A welding torch is live, and the robot that carries it must not be. This part joins the two. Angles are common to both sides.

- Robot flange: Ø70 face, 45 H7 recess 6 mm deep; on a 56 mm circle six M4 threads from 30° and a 4 mm pin at 180°, standing 5 mm out.
- Torch: Ø70 face, 45 mm recess 3.5 mm deep; on the same circle four M4 screws at 60°, 120°, 240° and 300°, which reach 10 mm beyond its face, and a hole for a 4 mm pin at 0°.
- No metal may touch both sides.
- A cable with a 24 mm end passes through the middle, out of a sleeve of 32 mm bore.
- Load 6 kg, centred 80 mm from the flange. The torch gets warm.
- 400 a year.

The torch has to stay in line, so the insulator must be stiff and hold threads when warm. Phenolic laminate does that, and turns from rod.

Screws from one side end inside the disc, clear of the other side. At 16 mm thickness the torch's screws stop 6 mm short of the flange. The flange's screws sit in counterbores 8 mm deep, with their heads 4 mm below the torch. The two sets are 30° apart, which leaves about 8 mm of laminate between a counterbore and a thread. Each pin has its own 6 mm blind hole, on opposite sides.

A pilot of 44.96 mm, 3 mm high, on each face centres flange and torch. The bore is 34 mm, 2 mm more than the sleeve before it, so the cable's end meets no step on its way out.

CAD program (build123d, mm):

```python
"""Torch insulator. z points from the flange to the torch, and the flange's face lies at z = 130. Angles count from +x."""

import math
from typing import NamedTuple
from build123d import *

def polar(radius, angle, centre=(0, 0)):
    return (centre[0] + radius * math.cos(math.radians(angle)), centre[1] + radius * math.sin(math.radians(angle)))


def ring(pcd, count, start=0, centre=(0, 0)):
    """Evenly spaced places on a bolt circle."""
    return [polar(pcd / 2, start + 360 * k / count, centre) for k in range(count)]


LEAD_IN = 0.5
PLAY = 0.04  # on the diameter of a spigot that locates
PITCH = {3: 0.5, 4: 0.7, 5: 0.8, 6: 1, 8: 1.25, 10: 1.5, 20: 2.5, 32: 1.5}
TAP_DRILL = {3: 2.5, 4: 3.3, 5: 4.2, 6: 5, 8: 6.8, 10: 8.5, 20: 17.5, 32: 30.5}
CLEAR = {3: 3.4, 4: 4.5, 5: 5.5, 6: 6.6, 8: 9, 10: 11}
COUNTERBORE = {3: 6.5, 4: 8, 5: 10, 6: 11, 8: 15, 10: 18}
DRILL_POINT = 140
PIN = 4
PIN_DEPTH = 6
FLANGE_X = 130
PASSAGE = 32
TOOL_PILOT = 45
TOOL_PCD = 56
TOOL_SPOTS, TOOL_PIN_AT = ring(TOOL_PCD, 6, 30), polar(TOOL_PCD / 2, 180)
INSULATOR_D, INSULATOR, INSULATOR_PILOT = 70, 16, 3
MOUNT_SPOTS, MOUNT_PIN_AT = [polar(TOOL_PCD / 2, angle) for angle in (60, 120, 240, 300)], polar(TOOL_PCD / 2, 0)  # the torch has screws and a dowel of its own, which end in the insulator


def point(axis, at, u=0, v=0):
    """A place given by its coordinate on an axis and the other two in their order."""
    return {"X": (at, u, v), "Y": (u, at, v), "Z": (u, v, at)}[axis[-1]]


def way(side):
    return Vector(point(side, -1 if side[0] == "-" else 1))


def level(axis, at):
    return {"X": Plane.YZ.offset(at), "Y": Plane.XZ.offset(-at), "Z": Plane.XY.offset(at)}[axis[-1]]


def facing(side, at, u=0, v=0):
    """The place of a piece whose z points to that side."""
    return Plane(point(side, at, u, v), x_dir=point(side, 0, 1, 0), z_dir=way(side)).location


def outline(corners):
    """A sketch through corners (u, v), or (u, v, radius) where they are round."""
    with BuildSketch(mode=Mode.PRIVATE) as sketch:
        Polygon(*[c[:2] for c in corners], align=None)
        for u, v, radius in (c for c in corners if len(c) > 2 and c[2]):
            fillet(sketch.vertices().sort_by_distance((u, v, 0))[0], radius)
    return sketch.sketch


def oblong(u0, u1, v0, v1, radius=0):
    return outline([(u0, v0, radius), (u1, v0, radius), (u1, v1, radius), (u0, v1, radius)])


def belt_line(a, ra, b, rb):
    """The sketch that a band round two circles encloses."""
    heading = math.degrees(math.atan2(b[1] - a[1], b[0] - a[0]))
    wrap = math.degrees(math.acos((ra - rb) / math.dist(a, b)))
    with BuildSketch(mode=Mode.PRIVATE) as sketch:
        with BuildLine():
            ThreePointArc(*[polar(ra, heading + turn, a) for turn in (wrap, 180, -wrap)])
            ThreePointArc(*[polar(rb, heading + turn, b) for turn in (-wrap, 0, wrap)])
            for turn in (wrap, -wrap):
                Line(polar(ra, heading + turn, a), polar(rb, heading + turn, b))
        make_face()
    return sketch.sketch


def bow(spots, width):
    """A curved slot through three places."""
    with BuildSketch(mode=Mode.PRIVATE) as sketch:
        SlotArc(Edge.make_three_point_arc(*spots), width)
    return sketch.sketch


def pad(axis, start, end, sketch, mode=Mode.ADD):
    """Extrudes a sketch between two coordinates of an axis."""
    return extrude(sketch.moved(level(axis, start).location), abs(end - start), dir=point(axis, math.copysign(1, end - start)), mode=mode)


def turned(axis, profile, centre=(0, 0), mode=Mode.ADD):
    """Revolves a profile of (radius, coordinate) corners about a line along an axis."""
    out, along = Vector(point(axis, 0, 1, 0)), way(axis[-1])
    half = Plane(point(axis, 0, *centre), x_dir=out, z_dir=out.cross(along))
    return revolve(outline(profile).moved(half.location), Axis(half.origin, along), mode=mode)


class Cut(NamedTuple):
    """A machined feature, cut from one side between two coordinates.

    face: a flat of diameter d, or over d = (u0, u1, v0, v1); spigot: a flat out to `was`, round a pilot of diameter d;
    bore and seat (a fit): a round pocket, cored to `was`; drill, ream, tap (d: the thread), sink (a counterbore), cone (a countersink);
    notch and lane (a face mill's): d wide, from one spot to the other; bow: d wide, on an arc through three spots. `clear` is the opening that is already in a floor."""
    name: str
    kind: str
    side: str
    top: float
    floor: float
    d: object
    spots: object = ((0, 0),)
    was: float = 0
    clear: float = 0

    @property
    def depth(self):
        return abs(self.top - self.floor)


def drilled(d, depth):
    """The lower end of a drilled hole's profile."""
    return [(d / 2, -depth), (0, -depth - d / 2 / math.tan(math.radians(DRILL_POINT / 2)))]


def cut_profile(cut):
    r, depth = cut.d / 2, cut.depth
    mouth = [(0, 0), (r + LEAD_IN, 0), (r, -LEAD_IN)]
    if cut.kind == "spigot":
        return [(r - LEAD_IN, 0), (cut.was / 2, 0), (cut.was / 2, -depth), (r, -depth), (r, -LEAD_IN)]
    if cut.kind == "seat":
        return [*mouth, (r, -depth), (0, -depth)]
    if cut.kind == "ream":
        return [*mouth, (r, -depth), (r - 0.1, -depth), *drilled(cut.d - 0.2, depth + 2)]
    if cut.kind == "tap":
        return [(0, 0), (r, 0), (r, -depth), (TAP_DRILL[cut.d] / 2, -depth), *drilled(TAP_DRILL[cut.d], depth + 2 * PITCH[cut.d])]
    if cut.kind == "drill":
        return [(0, 0), (r, 0), *drilled(cut.d, depth)]
    if cut.kind == "cone":
        return [(0, 0), (r, 0), (0, -r)]
    return [(0, 0), (r, 0), (r, -depth), (0, -depth)]


def machine(cuts, place=Location()):
    """Takes the machined features off the part that is being built; `place` is the frame that they count from."""
    tools = []
    for cut in cuts:
        if isinstance(cut.d, tuple):
            tools.append(pad(cut.side, cut.top, cut.floor, oblong(*cut.d), Mode.PRIVATE))
        elif cut.kind in ("notch", "lane"):
            tools.append(pad(cut.side, cut.top, cut.floor, belt_line(cut.spots[0], cut.d / 2, cut.spots[1], cut.d / 2), Mode.PRIVATE))
        elif cut.kind == "bow":
            tools.append(pad(cut.side, cut.top, cut.floor, bow(cut.spots, cut.d), Mode.PRIVATE))
        else:
            tool = turned("Z", cut_profile(cut), mode=Mode.PRIVATE)
            tools += [tool.moved(facing(cut.side, cut.top, *spot)) for spot in cut.spots]
    add([tool.moved(place) for tool in tools], mode=Mode.SUBTRACT)


class Round(NamedTuple):
    """A turned piece about z: (diameter, z to which it runs) from `start` upward, outside and inside. Free edges are chamfered."""
    start: float
    outside: list
    inside: list = ()
    chamfer: float = LEAD_IN


def stepped(start, steps, chamfer, inside=False):
    """The (radius, z) corners of a row of diameters, with a chamfer on each edge that stands out."""
    corners, z, out = [], start, -1 if inside else 1
    for k, (d, end) in enumerate(steps):
        before, after = (steps[k - 1][0] if k else None), (steps[k + 1][0] if k + 1 < len(steps) else None)
        r, cut = d / 2, lambda other: d > 0 and (other is None or (d > 10 and out * (d - other) > 3 * chamfer))
        corners += [(r - out * chamfer, z), (r, z + chamfer)] if cut(before) else [(r, z)]
        corners += [(r, end - chamfer), (r - out * chamfer, end)] if cut(after) else [(r, end)]
        z = end
    return corners


def lathe(shape):
    """Revolves a turned piece in the part that is being built."""
    bore = stepped(shape.start, shape.inside or [(0, shape.outside[-1][1])], shape.chamfer, inside=True)
    turned("Z", stepped(shape.start, shape.outside, shape.chamfer) + bore[::-1])


TORCH_BACK, INSULATOR_SEAT = FLANGE_X + INSULATOR, FLANGE_X + INSULATOR / 2
TORCH_INSULATOR = Round(FLANGE_X - INSULATOR_PILOT, [(TOOL_PILOT - PLAY, FLANGE_X), (INSULATOR_D, TORCH_BACK), (TOOL_PILOT - PLAY, TORCH_BACK + INSULATOR_PILOT)], [(PASSAGE + 2, TORCH_BACK + INSULATOR_PILOT)])
TORCH_INSULATOR_CUTS = [
    Cut("screw seats", "sink", "+Z", TORCH_BACK, INSULATOR_SEAT, COUNTERBORE[4], TOOL_SPOTS),
    Cut("screws", "drill", "+Z", INSULATOR_SEAT, FLANGE_X - 1, CLEAR[4], TOOL_SPOTS),
    Cut("flange's dowel", "ream", "-Z", FLANGE_X, FLANGE_X + PIN_DEPTH, PIN, [TOOL_PIN_AT]),
    Cut("torch screws", "tap", "+Z", TORCH_BACK, TORCH_BACK - 11.5, 4, MOUNT_SPOTS),
    Cut("torch's dowel", "ream", "+Z", TORCH_BACK, TORCH_BACK - PIN_DEPTH, PIN, [MOUNT_PIN_AT]),
]
shape = TORCH_INSULATOR
cuts = TORCH_INSULATOR_CUTS

with BuildPart() as piece:
    lathe(shape)
    if cuts:
        machine(cuts)

result = piece.part
```
